In a robot's wrist, this part joins the output of the tilting gearbox to the yoke that carries the tool. Sizes are from the tilt axis, forward being towards the tool.
- Gearbox output: 114 mm across, nine M8 at 45 mm radius in three groups of three, the groups centred 60°, 180° and 300° from forward and the screws 22° apart. A 6 mm locating pin stands 47 mm forward; its head is a diamond, which only sets the angle. The gearbox's case, 133 mm across, stands still 3 mm inboard of the output's face.
- Yoke: a flat face parallel to the output and 2 mm further inboard. Five M8 in a row 120 mm forward, 17 mm apart; two 10 mm dowels 104 mm forward, at ±34 mm.
- Zero mark: a 6 mm gauge plate enters a notch in the wrist's housing, straight above the axis, and one in this part's rim.
- It passes 900 N m at peak, reversing.
- The joint to the gearbox keeps grease in and washing water out (IP67), and grease can be filled on the axis.
- Build 1,500 a year.

A plate 21 mm thick does this job. I sand cast it in ductile iron, which stands reversing load, and mill the inner face and the screw seats outside. The outline is round about the axis at 62 mm radius and narrows to about 48 mm half height at the front.

If the dowels alone took the 900 N m as a couple, each would see 900/0.068 = 13.2 kN, or 168 MPa in shear, which hardened pins bear. The plate itself, cut at the dowel row, sees about 32 MPa.

A recess 2 mm deep centres the output and makes up the step to the yoke's face. Inside the screws runs a groove for a face O-ring of 60 mm bore. Spot faces leave 12 mm of metal under the gearbox screws and 14 mm under the yoke's. A threaded plug hole on the axis takes the grease, and a 6 mm notch in the rim marks the axis's zero.

CAD program (build123d, mm):

```python
"""Side plate.

x looks forward, y outboard along the tilt axis (J5), and z up.
y = 0 is the middle of the wrist, so the gearbox's output face lies at y = 110.
"""

from functools import cache
from typing import NamedTuple
from build123d import *

X = Vector(1, 0, 0)
Y = Vector(0, 1, 0)


class Reducer(NamedTuple):
    """Two-stage cycloidal reducer. The output face is z = 0, the body lies below it."""
    flange: float
    pilot: float
    carrier: float
    length: float
    proud: float  # the carrier stands this far out of the case
    flange_front: float
    flange_back: float
    case_screws: tuple  # count, thread, radius
    carrier_thread: int
    carrier_screws: tuple  # radius and angle of each
    pins: int
    module: float
    sun: int
    planet: int
    planet_width: float
    input_d: float
    centre_bore: float
    face_ring: float  # bore of the O-ring between the carrier and its link
    dowel: int
    carrier_dowel: tuple  # radius and angle
    mark: float  # angle of the axis's zero notches; the case's dowel stands a quarter turn on
    input_width: float = 0  # of the two bearings of the input gear

    @property
    def crank_radius(self):
        return self.module * (self.sun + self.planet) / 2

    @property
    def ratio(self):
        return 1 + self.pins * self.planet / self.sun


class Seat(NamedTuple):
    """Round milled face or bore, from its floor outward. With a lead-in it is a fit; a spigot is left standing in it."""
    at: Location
    d: float
    depth: float
    lead: float = 0
    spigot: float = 0


class Pad(NamedTuple):
    """Flat milled face."""
    at: Location
    length: float
    width: float
    depth: float = 8


class Groove(NamedTuple):
    """Circlip groove in a bore, from its lower flank."""
    at: Location
    d: float
    width: float


class Notch(NamedTuple):
    """Gauge notch in a rim. Its frame lies on the face, in the middle of the round end, with x outward."""
    at: Location
    width: float = 6
    depth: float = 6
    length: float = 12


class Drilled(NamedTuple):
    """Holes, from their mouths inward: "plain", "flat" (spot face), "tap" or "ream"."""
    places: list
    d: float
    depth: float
    kind: str = "plain"
    pitch: float = 0


def facing(way, x=0, y=0, z=0):
    """A frame at that point whose z looks along way."""
    return Plane((x, y, z), x_dir=Y if abs(way.X) > 0.5 else X, z_dir=way).location


def polar(radius, angle, z=0):
    return Rot(0, 0, angle) * Pos(radius, 0, z)


def lifted(places, height):
    return [place * Pos(0, 0, height) for place in places]


def flipped(places, height=0):
    return [place * Pos(0, 0, height) * FLIP for place in places]


def carrier_places(at, r, height=0):
    return [at * polar(radius, angle, height) for radius, angle in r.carrier_screws]


def carrier_dowel(at, r):
    return [at * polar(*r.carrier_dowel)]


def three_groups(first, *rows):
    return tuple((radius, first + 120 * k + angle) for k in range(3) for radius, angles in rows for angle in angles)


SIDES = (-1, 1)
FLIP = Rot(180, 0, 0)
DRAFT = 1.5
EDGE = 0.5
GROOVE_WIDTH = 4
GROOVE_DEPTH = 2.3
PITCH = {4: 0.7, 6: 1, 8: 1.25, 10: 1.5, 12: 1.75, 16: 2, 20: 2.5}
CLEAR = {4: 4.5, 6: 6.6, 8: 9, 10: 11, 12: 13.5, 16: 17.5, 20: 22}
HEAD = {4: (7, 3), 6: (10, 5), 8: (13, 6), 10: (16, 8), 12: (18, 10), 16: (24, 14), 20: (30, 17)}  # ISO 4762: head and key
PLUG_THREAD, PLUG_PITCH, PLUG_LENGTH, PLUG_COLLAR = 10, 1, 8, 14  # DIN 908 M10x1
DOWELS, DOWEL_PLAY = {6: (16, 10), 10: (24, 14)}, 0.03  # m6, the 6 mm pin with a diamond head, the 10 mm ones ISO 8734: length, and how much of it is pressed in; both its holes are blind
PAD_CORNER = 10
J5_REDUCER = Reducer(flange=159, pilot=133, carrier=114, length=60, proud=3, flange_front=13, flange_back=28,
                     case_screws=(16, 6, 73), carrier_thread=8, carrier_screws=three_groups(60, (45, (-22, 0, 22))),
                     pins=30, module=1, sun=22, planet=44, planet_width=8, input_d=15, centre_bore=35, face_ring=60,
                     dowel=6, carrier_dowel=(47, 0), mark=-90, input_width=11)
WRIST_LEFT = 82
CHEEK_RADIUS = 62
YOKE_FRONT = 134
PLATE_OUTER, PLATE_WEB = 129, 12
J5_AT = facing(Y, y=WRIST_LEFT + J5_REDUCER.flange_back)
PLATE_INNER = J5_AT.position.Y - J5_REDUCER.proud + 1
PLATE_SCREWS = [facing(Y, 120, PLATE_INNER, 17 * k) for k in range(-2, 3)]
PLATE_DOWELS = [facing(Y, 104, PLATE_INNER, 34 * side) for side in SIDES]
PLATE_PLUGS = [(facing(Y, 0, PLATE_OUTER - 2), 21)]


def spot_faces(places, thread, depth):
    return Drilled(lifted(places, depth), HEAD[thread][0] + 1.5, depth, "flat")


def plug_holes(plugs):
    return [cut for at, way in plugs for cut in (Drilled(lifted([at], 5), PLUG_COLLAR + 2, 5, "flat"),
                                                 Drilled([at], PLUG_THREAD - PLUG_PITCH, way),
                                                 Drilled([at], PLUG_THREAD, min(way, 2 * PLUG_LENGTH), "tap", PLUG_PITCH))]


def dowel_holes(places, d):
    """Holes that slip over dowels."""
    return Drilled(flipped(places), d + DOWEL_PLAY, DOWELS[d][0] - DOWELS[d][1] + 1, "ream")


def zero_notch(at, r, radius, z=None):
    """At an axis's zero, one 6 mm gauge plate enters a notch in the housing and one in the link, whose face lies at z.
    That finds the motor's turn; its encoder gives the angle within the turn."""
    return Notch(at * polar(radius, r.mark, -r.flange_back) if z is None else at * polar(radius, r.mark, z) * FLIP)


def carrier_seat(at, r, face, depth):
    """The face, pilot recess, O-ring groove and dowel hole that take a reducer's carrier."""
    return [Seat(at * FLIP * Pos(0, 0, r.proud - 1), face, depth), Seat(at * FLIP, r.carrier, r.proud - 1, EDGE), face_groove(at, r),
            dowel_holes(carrier_dowel(at, r), r.dowel)]


def face_groove(at, r):
    return Seat(at * FLIP * Pos(0, 0, -GROOVE_DEPTH), r.face_ring + 2 * GROOVE_WIDTH, GROOVE_DEPTH, 0, r.face_ring)


PLATE_CUTS = [
    Pad(facing(-Y, 36, PLATE_INNER), 216, 150), *carrier_seat(J5_AT, J5_REDUCER, 0, 0)[1:],
    Drilled(flipped(carrier_places(J5_AT, J5_REDUCER) + PLATE_SCREWS), CLEAR[8], PLATE_OUTER - PLATE_INNER),
    spot_faces(carrier_places(J5_AT, J5_REDUCER, PLATE_WEB) + lifted(PLATE_SCREWS, PLATE_WEB + 2), 8, 12), *plug_holes(PLATE_PLUGS),
    dowel_holes(PLATE_DOWELS, 10), zero_notch(J5_AT, J5_REDUCER, CHEEK_RADIUS - 0.5, 1 - J5_REDUCER.proud),
]


def outline(corners):
    """A closed sketch through corners, each with its radius if it has one."""
    turning = sum(a[0] * b[1] - b[0] * a[1] for a, b in zip(corners, (*corners[1:], corners[0])))
    with BuildSketch() as sketch:
        Polygon(*(corner[:2] for corner in corners[::1 if turning > 0 else -1]), align=None)
        for u, v, *radius in corners:
            if radius:
                fillet(sketch.vertices().sort_by_distance((u, v, 0))[0], radius[0])
    return sketch.sketch


def oblong_corners(length, width, radius, x=0, y=0):
    return [(x + u * length / 2, y + v * width / 2, radius) for u, v in ((-1, -1), (1, -1), (1, 1), (-1, 1))]


def oblong(*sizes, **place):
    return outline(oblong_corners(*sizes, **place))


def slot(length, width, rotation=0):
    with BuildSketch() as sketch:
        SlotOverall(length, width, rotation=rotation)
    return sketch.sketch


def spun(*corners):
    """A solid of revolution about z through corners given by radius and height."""
    profile = Plane.XZ * outline(corners)
    with BuildPart() as part:
        revolve(profile, Axis.Z)
    return part.part


def ring(inner, outer, low, high):
    return spun((inner / 2, low), (outer / 2, low), (outer / 2, high), (inner / 2, high))


def prism(sketch, low, high, taper=0, edge=0):
    """The sketch drawn from low to high, with draft and a rounded far edge."""
    section = Pos(0, 0, low) * sketch
    with BuildPart() as part:
        extrude(section, high - low, taper=taper)
        if edge:
            fillet(part.faces().sort_by(Axis.Z)[-1 if high > low else 0].edges(), edge)
    return part.part


def cutters(cut):
    """The metal that a seat, a pad or a set of holes takes away."""
    if isinstance(cut, Pad):
        return [cut.at * prism(oblong(cut.length, cut.width, PAD_CORNER), 0, cut.depth)]
    if isinstance(cut, Groove):
        return [cut.at * ring(0, cut.d, 0, cut.width)]
    if isinstance(cut, Notch):
        return [cut.at * Pos(cut.length / 2, 0) * prism(slot(cut.length + cut.width, cut.width), -cut.depth, 0)]
    r, depth = cut.d / 2, cut.depth
    if isinstance(cut, Seat):
        s, lead = cut.spigot / 2, cut.lead
        if not lead:
            return [cut.at * ring(cut.spigot, cut.d, 0, depth)]
        mouth = ((r, depth), (s - lead, depth), (s, depth - lead)) if s else ((r, depth - lead), (r + lead, depth), (0, depth))
        return [cut.at * spun((s, 0), (r, 0), *mouth)]
    pitch = cut.pitch or PITCH.get(cut.d, 0)
    core, further = {"tap": (r - pitch / 2, 2.5 * pitch), "ream": (round(cut.d) / 2 - 0.1, 1)}.get(cut.kind, (r, 0))
    floor = [(core, -depth), (core, -depth - further)] if further else []
    hole = spun((0, 0), (r, 0), (r, -depth), *floor, (0, -depth - further - (0 if cut.kind == "flat" else 0.6 * core)))
    return [place * hole for place in cut.places]


def machine(cuts):
    if metal := [cutter for cut in cuts for cutter in cutters(cut)]:
        add(metal, mode=Mode.SUBTRACT)


def cheek_sketch(front, half):
    """Round about the J5 axis, and straight from there to the front."""
    with BuildSketch() as sketch:
        Circle(CHEEK_RADIUS)
        add(outline(((0, -CHEEK_RADIUS), (40, -CHEEK_RADIUS, 150), (front, -half, 14), (front, half, 14), (40, CHEEK_RADIUS, 150),
                     (0, CHEEK_RADIUS))))
    return sketch.sketch


@cache
def side_plate_outside():
    return facing(Y) * prism(cheek_sketch(YOKE_FRONT - 1, 48), PLATE_INNER - 3, PLATE_OUTER, 2 * DRAFT, 6)


with BuildPart() as part:
    add(side_plate_outside())
    machine(PLATE_CUTS)

result = part.part
```
